On a small underwater vehicle, this part carries the tether's pull from a towing eye at the stern to an acetal block on the hull. Measured ahead from the rear face of the hull's end ring: an M4 eye nut stands on that face and takes 6 mm of thread, the ring's lug is 5 mm thick with a 4.5 mm hole, a 3.2 mm lock nut closes on the lug's front, and the block begins at 83 mm with an M4 thread 15.5 mm deep. All lie on one line, 6.5 mm clear of the hull. The pull is 450 N, astern and 26 to 34 degrees upward, through the eye's centre 14 mm behind the ring. It works in sea water, and we need 250 a year.

Between eye and block the job is pure tension, so a straight stud does it. The pull along it is at most 450 × 0.9 = 405 N. Over the 8.8 mm² of an M4 thread that is 46 MPa, and cold-drawn 316 yields at 450 MPa and stands sea water.

The part across, up to 250 N at 14 mm, would bend the thread beyond yield. Eye nut and lock nut therefore clamp the lug between them and hand that moment to the ring.

The length is 6 mm in the eye, 83 mm to the block and 14 mm in it: 103 mm. Fourteen millimetres of thread spread the pull well in acetal. Both ends are threaded for 16 mm. At the eye's end, nut, lug and eye use 14.2 mm, which leaves 1.8 mm to run the lock nut back during assembly. The bar is cut to length, chamfered 0.5 mm and threaded, and its 4 mm skin stays as drawn.

CAD program (CadQuery, mm):

```python
"""Tow stay. Takes the tow's pull along the hull; the ring's lug, clamped between eye and nut, takes what acts across.

z = 0 is the end in the eye, 6 mm behind the ring's rear face, and z runs ahead. ENTRY_AT and STAY_AT count from the hull's own rear face, 11 mm ahead of the ring's.
"""

import cadquery as cq

EDGE = 0.5  # lead-in chamfers
ENTRY_AT = 100
DOME_FLANGE = 6
RING_T = 5
ROD_D = 4
STAY_IN_BLOCK = 14
STAY_IN_EYE = 6
BLOCK_AFT = 28

STAY_AT = -DOME_FLANGE - RING_T - STAY_IN_EYE
STAY_L = ENTRY_AT - BLOCK_AFT + STAY_IN_BLOCK - STAY_AT

stay = (
    cq.Workplane("XY")
    .circle(ROD_D / 2)
    .extrude(STAY_L)
    .faces("|Z")
    .edges()
    .chamfer(EDGE)
)

result = stay
```
